One shaft per servo motor, 3,000 a year, carries the rotor and passes 136 N m at peak to a 28 mm hub, with 1000 N across the middle of the hub's seat and 400 N pushing rearward. From the mounting face, positive rearward, the hub covers -60 to 0 mm with an 8 x 7 x 50 key and an M10 end screw that draws it against a shoulder at 0; a 35 mm lip seal runs at 2.3 to 9.3, and bearings of 35 x 14 (which takes the thrust) and 25 x 15 mm start at 12 and 240. Rotor sheets of 35.00 mm bore, with 5.9 mm tabs reaching in to radius 15.8, fill 55.5 to 223.5 between 4 mm plates of 34.96 mm bore, and a sensor sleeve of 12 mm bore, 21 mm long, starts at 263.5 and is held by an M10 x 1 nut.

Every seat must run true to the others, so the bar is turned from both ends and its seats are ground between centres. C45 is strong enough: the keyed end still contains a 24 mm circle, where 136 N m gives 50 MPa.

A 41 mm collar separates the front bearing from the rotor and stops both. Ahead of the bearing, a 33 mm groove takes a circlip, which passes the 400 N into the inner ring.

The seal's land is hardened and ground to 34.9 mm, which passes the bearing's bore with 0.1 mm to spare, so the bearing slides over it without scoring the lips' track. A land of 34.8 mm would give the bearing more room, but that is 0.04 mm less than h11, the seal's shaft tolerance, allows at 35 mm. The hub's shoulder is flat out to 33.4 mm.

The rotor seat is 35.04 mm, a shrink fit for sheets and plates. A 6 mm keyway sets the sheets' angle and lies in line with the hub's key. Behind it the seats shrink to 25 and 12 mm, so the rotor parts, rear bearing and sensor go on from the rear.

The part in build123d (millimetres):

```python
"""Shaft."""

import math
from build123d import *

STACK_X = 50
REAR_X = 229
PRESS, SEAT_PRESS = 0.02, 0.012  # interference of the key, and of bearing seats in k5
LEAD_IN = 0.5
RECESS_X = 2
FRONT_BEARING, FRONT_BEARING_X = (35, 62, 14, 7.9), 12  # 6007, fixed
REAR_BEARING, REAR_BEARING_X = (25, 52, 15, 7.9), 240  # 6205, sliding
FRONT_SHOULDER_X = FRONT_BEARING_X + FRONT_BEARING[2]
CIRCLIP_GROOVE_D = 33
CIRCLIP_GROOVE_W = 1.6
PLATE_T = 5.5
CORE_X = STACK_X + PLATE_T
CORE_L = REAR_X - STACK_X - 2 * PLATE_T
RINGS = 6
RING_PITCH = 28
ROTOR_L = RINGS * RING_PITCH
ROTOR_X = CORE_X + (CORE_L - ROTOR_L) / 2
BALANCE_T = 4
SHAFT_D, SHAFT_OUT, SHAFT_CHAMFER = 28, 60, 1
KEY_W, KEY_H, KEY_L, KEY_DEPTH = 8, 7, 50, 4
END_THREAD, END_TAP, END_DRILL, END_CONE_D = 10, 22, 28, 13
SHOULDER_D, COLLAR_D = 33.4, 41  # the flat that a hub is drawn against, and the collar between bearing and rotor
SEAL_LAND_D = 34.9  # within h11 for the 35 mm seal; the front bearing passes clear of the lips' track
CORE_SEAT_D, CORE_SEAT_END_X = 35.04, 229  # r6
REAR_SHOULDER_D, NECK_D = 31, 20
TAB_WAY_W, TAB_WAY_R = 6, 15.6
TAIL_D = 12
TAIL_PLAY = 0.02
TAIL_THREAD = 10
TAIL_END_X = 297
TAIL_RELIEF_D, TAIL_RELIEF_W, TAIL_CENTRE_D = 8.4, 2, 4
RESOLVER_ROTOR_X = 263.5
RESOLVER_ROTOR_L = 21
TAP_DRILL = {3: 2.5, 4: 3.3, 5: 4.2, 6: 5, 10: 8.5}


def circles(places, diameter, z=0):
    with BuildSketch(Plane.XY.offset(z)) as sketch:
        with Locations(*places):
            Circle(diameter / 2)
    return sketch.sketch


def half_section(points):
    """Corners as (radius, z) or (radius, z, fillet), to be revolved about z."""
    with BuildSketch(Plane.XZ) as sketch:
        with BuildLine():
            Polyline(*[p[:2] for p in points], close=True)
        make_face()
        for r, z, radius in (p for p in points if len(p) == 3):
            fillet(sketch.vertices().sort_by_distance((r, z, 0))[0], radius)
    return sketch.sketch


def shaft_drive_side():
    """The shaft's contour as (radius, z) from the drive end to the collar's back."""
    end, seat, groove = SHAFT_D / 2, (FRONT_BEARING[0] + SEAT_PRESS) / 2, FRONT_BEARING_X - CIRCLIP_GROOVE_W
    land, collar, c = SEAL_LAND_D / 2, COLLAR_D / 2, LEAD_IN
    return [
        (end - SHAFT_CHAMFER, -SHAFT_OUT), (end, SHAFT_CHAMFER - SHAFT_OUT), (end, 0), (SHOULDER_D / 2, 0), (land, RECESS_X), (land, groove),
        (CIRCLIP_GROOVE_D / 2, groove), (CIRCLIP_GROOVE_D / 2, FRONT_BEARING_X), (seat, FRONT_BEARING_X), (seat, FRONT_SHOULDER_X),
        (collar - c, FRONT_SHOULDER_X), (collar, FRONT_SHOULDER_X + c), (collar, ROTOR_X - BALANCE_T),
    ]


def shaft_tail_side():
    """From the tail to the collar's back."""
    thread, tail, neck, seat = TAIL_THREAD / 2, (TAIL_D - TAIL_PLAY) / 2, NECK_D / 2, (REAR_BEARING[0] + SEAT_PRESS) / 2
    tail_end, seat_end, core, c = RESOLVER_ROTOR_X + RESOLVER_ROTOR_L - 1, REAR_BEARING_X + REAR_BEARING[2], CORE_SEAT_D / 2, LEAD_IN
    return [
        (thread - 0.7, TAIL_END_X), (thread, TAIL_END_X - 0.7), (thread, tail_end + TAIL_RELIEF_W), (TAIL_RELIEF_D / 2, tail_end + TAIL_RELIEF_W),
        (TAIL_RELIEF_D / 2, tail_end), (tail - c, tail_end), (tail, tail_end - c), (tail, RESOLVER_ROTOR_X), (neck, RESOLVER_ROTOR_X), (neck, seat_end + 1),
        (seat - c, seat_end + 1), (seat, seat_end), (seat, REAR_BEARING_X), (REAR_SHOULDER_D / 2, REAR_BEARING_X), (REAR_SHOULDER_D / 2, CORE_SEAT_END_X),
        (core - c, CORE_SEAT_END_X), (core, CORE_SEAT_END_X - 1), (core, ROTOR_X - BALANCE_T), (COLLAR_D / 2, ROTOR_X - BALANCE_T),
    ]


cone = math.tan(math.radians(60))
with BuildPart() as shaft:
    revolve(half_section([(0, -SHAFT_OUT), *shaft_drive_side(), *shaft_tail_side()[-2::-1], (0, TAIL_END_X)]))
    # Tapped centre hole in front and plain one behind
    extrude(circles([(0, 0)], TAP_DRILL[END_THREAD], -SHAFT_OUT), END_DRILL, mode=Mode.SUBTRACT)
    extrude(circles([(0, 0)], END_THREAD, -SHAFT_OUT), END_TAP, mode=Mode.SUBTRACT)
    revolve(half_section([(0, -SHAFT_OUT), (END_CONE_D / 2, -SHAFT_OUT), (0, END_CONE_D / 2 * cone - SHAFT_OUT)]), mode=Mode.SUBTRACT)
    revolve(half_section([(0, TAIL_END_X), (TAIL_CENTRE_D / 2, TAIL_END_X), (0, TAIL_END_X - TAIL_CENTRE_D / 2 * cone)]), mode=Mode.SUBTRACT)
    with BuildSketch(Plane.XZ.offset(KEY_DEPTH - SHAFT_D / 2)):
        with Locations((0, -SHAFT_OUT / 2)):
            SlotCenterToCenter(KEY_L - KEY_W, KEY_W - PRESS, rotation=90)  # P9
    extrude(amount=-KEY_H, mode=Mode.SUBTRACT)
    with BuildSketch(Plane.XZ.offset(-TAB_WAY_R)):  # keyway for the rotor sheets' tabs
        with Locations((0, (ROTOR_X + CORE_SEAT_END_X) / 2)):
            SlotCenterToCenter(CORE_SEAT_END_X - ROTOR_X, TAB_WAY_W, rotation=90)
    extrude(amount=-TAB_WAY_W, mode=Mode.SUBTRACT)

result = shaft.part
```
